At the drive end of a belt slide, something has to hold up the end of the top cover and also be the stop that the carriage's bumpers hit. That's this part. It is screwed to the drive plate, inside a channel 58 wide whose extruded floor is at height 6.5. Heights are from the base's underside, widths from the middle, in mm.

- Drive plate: two M4 threads at ±13.5, height 45.
- Stop face: 9.5 from the drive plate. Two bumpers, 12.5 across at the tip, land at ±17, height 47. Together they push with up to 1.7 kN.
- Cover: lies at height 65, with M3 screws at ±13.5, 4.75 from the drive plate.
- Belt, 15 wide, passes through at heights 30.6 to 34.3 and 54.7 to 58.4.

Dry room, 1,000 a year.

The bumpers land partly on the two fixing screws, so the heads must not stand out. They sit in counterbores 4.1 deep, level with the stop face to 0.1 mm, and the rubber isn't cut.

The part is a 6061-T6 plate milled from flat bar. It is 9.5 thick throughout, and the drive plate backs it, so the overrun only squeezes it. The thickness also leaves 3.25 mm on each side of the cover's M3 threads in the top edge.

Two windows, 19 x 9, pass the belt with 2 mm at its sides and over 2 mm above and below. I keep them separate instead of cutting one tall opening: the 16 mm bridge between them ties the two halves together at the height where the bumpers push.

The foot is at 7, clear of the extruded floor, so that the screws alone set the cover's height.

CAD program (CadQuery, mm):

```python
"""Cover seat."""

import cadquery as cq

PITCH = {3: 0.5, 4: 0.7, 5: 0.8, 6: 1}  # metric coarse
CLEAR = {3: 3.4, 4: 4.5, 5: 5.5}  # clearance holes
RUN_OUT = 3  # pitches of drilled hole under a blind thread
EDGE = 0.4  # broken edges
LEAD_IN = 0.5
FLOOR = 6.5
SHAFT_Z = 44.5
WINDOW_W = 19
COVER_Z = 65
BLOCK_Z = FLOOR + 0.5  # the seat's foot stands clear of the extruded floor
COVER_HOLE_Y = 13.5
COVER_DEEP = 7
SEAT_T, SEAT_W, SEAT_CORNER = 9.5, 46, 1
SEAT_SLOT_H, SEAT_SLOT_Z, SEAT_SLOT_R = 9, 12.5, 3.5
SEAT_SCREWS, SEAT_SINK_D, SEAT_SINK = [(y, 45) for y in (-13.5, 13.5)], 7.5, 4.1  # the heads lie level with the face that the bumpers meet
SIDES = (-1, 1)
SEAT_HOLES = [(-SEAT_T / 2, s * COVER_HOLE_Y) for s in SIDES]


def both_sides(half):
    """An outline that is symmetric about its upright axis, from its right half, foot first."""
    return half + [(-u, v) for u, v in reversed(half)]


def tap(part, plane, points, m, depth):
    """A blind thread with a lead-in, and the drilled hole under it."""
    return (
        part.copyWorkplane(plane)
        .pushPoints(points)
        .cskHole(m, m + 2 * LEAD_IN, 90, depth)
        .copyWorkplane(plane)
        .pushPoints(points)
        .hole(m - PITCH[m], depth + RUN_OUT * PITCH[m])
    )


def chamfered_outline(width, foot, top, corner):
    return both_sides([(width / 2, foot), (width / 2, top - corner), (width / 2 - corner, top)])


slots = (
    cq.Workplane("YZ")
    .pushPoints([(0, SHAFT_Z + s * SEAT_SLOT_Z) for s in SIDES])
    .rect(WINDOW_W, SEAT_SLOT_H)
    .extrude(-SEAT_T)
    .edges("|X")
    .fillet(SEAT_SLOT_R)
)

seat = (
    cq.Workplane("YZ")
    .polyline(chamfered_outline(SEAT_W, BLOCK_Z, COVER_Z, SEAT_CORNER))
    .close()
    .extrude(-SEAT_T)
    .faces("|X")
    .edges()
    .chamfer(EDGE)
    .cut(slots)
)
seat = (
    seat.copyWorkplane(cq.Workplane("ZY", origin=(-SEAT_T, 0, 0)))
    .pushPoints([(z, y) for y, z in SEAT_SCREWS])
    .cboreHole(CLEAR[4], SEAT_SINK_D, SEAT_SINK)
)
seat = tap(seat, cq.Workplane("XY", origin=(0, 0, COVER_Z)), SEAT_HOLES, 3, COVER_DEEP)

result = seat
```
